For a pool cleaner's valve cassette, 30,000 a year: the upper housing, which also carries the hose pipe.

- Datum: its lower end, heights up the axis.
- Cone below: a tongue 12 mm long, which enters the barrel and tapers from 53.9 mm across at its root to 53.7 mm at its tip. The cone is 56.4 mm outside.
- Frame collar: slides around the barrel, bore 56.9 mm at its tightest.
- Clamp: a washer, 45.2 mm inside and 56.4 mm outside, presses down at 108.5 mm.
- Outer pipe: 39 mm, tapering over its last 20 mm to 38.6 mm, its end at 115 mm, permanently held, with up to 20 mm of grip.
- Inner pipe: 28 mm, passing through the centre. Its three spacers, 36 mm across below and 30.6 mm above, must be centred and stopped at 111.5 mm. Water must pass around it.
- Load: a 100 N pull up the outer pipe, and 0.3 bar of suction inside.
- Sun and pool water.

The pull comes in at the pipe and leaves at the clamp washer. If that bears at its outer edge, 6 mm from the 44 mm neck, the 3 mm shoulder bends with 6 × 100 × 6 / (138 × 3²) = 2.9 MPa, which is low.

The neck holds 20 mm of the pipe in a tapered socket. Solvent cement over some 2,400 mm² carries the pull at 0.04 MPa. Below the socket a 3.5 mm ledge, 31 mm in bore, stops the pipe from above and the inner pipe's spacers from below. It leaves a 1.5 mm ring gap for water.

The body is 56.4 mm outside. Draft thickens its wall from 2.2 mm to 3.2 mm toward the top, and the bottom is rebated for the cone's tongue.

I choose ASA because it cements well and withstands sun. The barrel is injection moulded with a split cavity and a core from each end, gated where the collar hides the mark.

The part in build123d (millimetres):

```python
"""Cassette barrel. The outer pipe is cemented into the tapered socket of its neck, down to the ledge."""

import math
from build123d import *

CORE_DRAFT = 0.55                       # degrees, in bores
BOND = 0.05                             # play in the laps that solvent cement welds shut
SEAM_AT = 139
SHOULDER_AT = 247.5
PIPE_AT = 254
NECK_TOP_AT = 274
CASSETTE_R = 28.2
CASSETTE_WALL = 2.5
TONGUE_H, TONGUE_T = 12, 1.25
NECK_R, LEDGE_R, LEDGE_T = 22, 15.5, 3.5
PIPE_D = 39
SPACER_R = 18


def taper(length, angle=CORE_DRAFT):
    return length * math.tan(math.radians(angle))


def corners(points):
    """A face through (x, y) or (x, y, corner radius)."""
    area = sum(a[0] * b[1] - a[1] * b[0] for a, b in zip(points, points[1:] + points[:1]))
    with BuildSketch(mode=Mode.PRIVATE) as sketch:
        Polygon(*[p[:2] for p in (points if area > 0 else points[::-1])], align=None)
        for x, y, *radius in points:
            if radius and radius[0] > 0:
                fillet(sketch.vertices().sort_by_distance((x, y, 0))[0], radius[0])
    return sketch.sketch.face()


def turned(profile):
    """A body of revolution about Z through (r, z) or (r, z, corner radius)."""
    with BuildPart(mode=Mode.PRIVATE) as body:
        revolve(Plane.XZ * corners(profile), Axis.Z)
    return body.part


shoulder, ledge, top = (at - SEAM_AT for at in (SHOULDER_AT, PIPE_AT, NECK_TOP_AT))
bore, neck_bore = CASSETTE_R - CASSETTE_WALL, PIPE_D / 2 + BOND
rebate_r, rebate_h, roof = bore + TONGUE_T + BOND, TONGUE_H + 0.3, shoulder - CASSETTE_WALL - 0.5
with BuildPart() as barrel:
    add(turned([(rebate_r, 0), (CASSETTE_R - 0.2, 0), (CASSETTE_R, 0.2), (CASSETTE_R, shoulder, 0.8), (NECK_R, shoulder, 0.6),
                (NECK_R - taper(top - shoulder), top, 0.6), (neck_bore + 0.6, top), (neck_bore, top - 0.6),
                (neck_bore - taper(top - ledge), ledge), (LEDGE_R, ledge), (LEDGE_R, ledge - LEDGE_T),
                (SPACER_R + 1, ledge - LEDGE_T, 0.6), (SPACER_R + 1.5, roof, 1), (bore + 0.3 - taper(roof), roof, 1.5),
                (bore + 0.3, rebate_h), (rebate_r - taper(rebate_h), rebate_h)]))

result = barrel.part
```
